In a vehicle's wheel drive this gear takes torque from a countershaft and passes it to a floating sun shaft on the same axis: 7.8 N m all day, 23 N m at peak, at up to 740 rpm. It meshes with a 20-tooth pinion of module 1 at 35.5 mm centres and must turn 2.55 times slower. Measured from its inner end, the pinion's teeth lie from 18 to 28.5 mm. Two bearings of 20 × 32 × 7 mm carry it, at 0 to 7 and 29 to 36 mm; only their inner rings, 23.8 mm across, may be touched. The sun shaft enters from the far end. Its coupling teeth, 18 of module 0.7 and 14 mm over the tips, end up at the inner end, and behind them it needs room to tilt. It runs in grease; 800 a year.

The ratio asks for 51 teeth of module 1. They are 10 mm wide, from 18 to 28 mm, inside the pinion's length. At peak, 23 N m on a 25.5 mm radius is 0.9 kN.

Gear, hub and both journals are one piece of 16MnCr5: turned, hobbed, broached, hardened, with the journals ground to 20.01 mm. The hub between them is 23 mm, so its shoulders meet only the inner rings.

The bore does two jobs. For the first 16 mm it has the coupling's internal teeth, cut a little loose so that the sun can float. After that it opens to 15 mm, more than the 14.35 mm tooth roots. This lets the broach run clear, lets the sun's 14 mm coupling pass from the far end, and leaves its shaft free. The thinnest wall, under the outer bearing, is 2.5 mm.

The model, in FreeCAD:

```python
"""Input gear. Runs in its own two bearings, and turns the sun by the teeth in its bore."""

import math
import FreeCAD as App
import Part
from FreeCAD import Vector

LEAD = 0.5  # lead-in chamfer of seats, spigots and shaft ends
BREAK = 0.3  # chamfer of small holes
TIGHT = 0.01  # a k5 bearing seat or an m6 dowel over its nominal size
PRESSURE_ANGLE = 20
Z_AXIS = Vector(0, 0, 1)


class Gear:
    def __init__(self, module, teeth, backlash=0.05, shift=0):
        self.module = module
        self.teeth = teeth
        self.backlash = backlash
        self.shift = shift


class Bearing:
    def __init__(self, bore, d, width, ring_d):
        self.bore = bore
        self.d = d
        self.width = width
        self.ring_d = ring_d


def polar(r, angle):
    return Vector(r * math.cos(math.radians(angle)), r * math.sin(math.radians(angle)), 0)


def tip_d(gear):
    return gear.module * (gear.teeth + 2 + 2 * gear.shift)


INPUT_GEAR = Gear(1, 51)
COUPLING = Gear(0.7, 18)  # the sun has no bearing: it hangs on this loose tooth coupling, and floats until the planets share the load
COUPLING_SOCKET = Gear(COUPLING.module, COUPLING.teeth, backlash=-0.05)
GEAR_BEARING = Bearing(15, 28, 7, 19.2)  # 6902 on the countershaft: 40,000 h at the rated torque
INPUT_BEARING = Bearing(20, 32, 7, 23.8)  # 6804
INPUT_JOURNAL_D = INPUT_BEARING.bore + TIGHT
INPUT_HUB_D = 23
GEAR_W = 10
GEAR_BOSS = 1
CASE_T = 34
CASE_FLOOR = 12
CASE_ROOM = CASE_T - CASE_FLOOR
SHAFT_SPAN = CASE_ROOM + GEAR_BEARING.width  # from a shaft's inner end to its outer bearing
SHAFT_L = SHAFT_SPAN + GEAR_BEARING.width
INPUT_TEETH_Z = SHAFT_SPAN - GEAR_BOSS - GEAR_W
COUPLING_L = 16
COUPLING_BORE = COUPLING.module * (COUPLING.teeth - 2)
COUPLING_ROOT_D = COUPLING.module * (COUPLING.teeth + 2.5)
INPUT_BORE = 15  # leaves the sun's quill free
INPUT_GEAR_OUT = [(INPUT_JOURNAL_D, 0, LEAD), (INPUT_JOURNAL_D, INPUT_BEARING.width), (INPUT_HUB_D, INPUT_BEARING.width), (INPUT_HUB_D, INPUT_TEETH_Z),
                  (tip_d(INPUT_GEAR), INPUT_TEETH_Z, BREAK), (tip_d(INPUT_GEAR), INPUT_TEETH_Z + GEAR_W, BREAK), (INPUT_HUB_D, INPUT_TEETH_Z + GEAR_W),
                  (INPUT_HUB_D, SHAFT_SPAN), (INPUT_JOURNAL_D, SHAFT_SPAN), (INPUT_JOURNAL_D, SHAFT_L, LEAD)]
INPUT_GEAR_IN = [(COUPLING_BORE, 0, BREAK), (COUPLING_BORE, COUPLING_L, LEAD), (INPUT_BORE, COUPLING_L), (INPUT_BORE, SHAFT_L, LEAD)]


def contour(profile, bore=False):
    """The points (radius, 0, z) of a turned outside or bore, from end face to end face, with its chamfers."""
    points = [Vector(p[0] / 2, 0, p[1]) for p in profile]
    along_face = Vector(1 if bore else -1, 0, 0)
    chain = [points[0] + along_face, *points, points[-1] + along_face]
    out = []
    for corner, before, at, after in zip(profile, chain, points, chain[2:]):
        out += [at + (side - at).normalize() * corner[2] for side in (before, after)] if len(corner) > 2 else [at]
    return out


def section(outside, inside):
    """Half the section of a turned piece, to be revolved about Z."""
    points = contour(outside) + contour(inside, bore=True)[::-1]
    return Part.Face(Part.makePolygon(points + [points[0]]))


def flank(gear, root_r, tip_r, shares=(0, 0.4, 1)):
    """The upper involute flank of the tooth on +X as (radius, angle), from root to tip."""
    alpha = math.radians(PRESSURE_ANGLE)
    base_r = gear.module * gear.teeth / 2 * math.cos(alpha)
    half = (math.pi / 2 + 2 * gear.shift * math.tan(alpha) - gear.backlash / gear.module) / gear.teeth + math.tan(alpha) - alpha
    start = max(root_r, base_r)
    radii = ([root_r] if root_r < base_r else []) + [start + (tip_r - start) * t for t in shares]
    rolls = [math.acos(min(base_r / r, 1)) for r in radii]
    return [(r, math.degrees(half - math.tan(a) + a)) for r, a in zip(radii, rolls)]


def toothed(gear, root_r, tip_r):
    """A wheel's outline with a tooth on +X."""
    side = flank(gear, root_r, tip_r)
    upper = [polar(r, a) for r, a in side]
    lower = [polar(r, -a) for r, a in side]
    pitch = 360 / gear.teeth
    tooth = []
    if len(side) > 3:
        tooth.append(Part.LineSegment(lower[0], lower[1]))
    tooth.append(Part.Arc(lower[-3], lower[-2], lower[-1]))
    tooth.append(Part.Arc(lower[-1], Vector(tip_r, 0, 0), upper[-1]))
    tooth.append(Part.Arc(upper[-1], upper[-2], upper[-3]))
    if len(side) > 3:
        tooth.append(Part.LineSegment(upper[1], upper[0]))
    tooth.append(Part.Arc(upper[0], polar(root_r, pitch / 2), polar(root_r, pitch - side[0][1])))
    edges = [curve.toShape().rotated(Vector(), Z_AXIS, k * pitch) for k in range(gear.teeth) for curve in tooth]
    return Part.Face(Part.Wire(edges))


def tooth_gaps(gear, z, width):
    """What the hob takes from a blank, from the height z up."""
    tip_r = tip_d(gear) / 2
    wheel = toothed(gear, tip_r - 2.25 * gear.module, tip_r + 0.1).extrude(Z_AXIS * width)
    return Part.makeCylinder(tip_r + 1, width).cut(wheel).translated(Vector(0, 0, z))


def inner_teeth(gear, bore, root_d, length):
    """What the broach takes from a bore, from z = 0 up."""
    return toothed(gear, bore / 2 - 0.1, root_d / 2).extrude(Z_AXIS * length)


blank = section(INPUT_GEAR_OUT, INPUT_GEAR_IN).revolve(Vector(), Z_AXIS, 360)
blank.rotate(Vector(), Z_AXIS, 180 / INPUT_GEAR.teeth)  # the seam falls in a tooth gap, so no tooth is split
gear = blank.cut(tooth_gaps(INPUT_GEAR, INPUT_TEETH_Z, GEAR_W))
gear = gear.cut(inner_teeth(COUPLING_SOCKET, COUPLING_BORE, COUPLING_ROOT_D, COUPLING_L))

result = gear
Part.show(result)
```
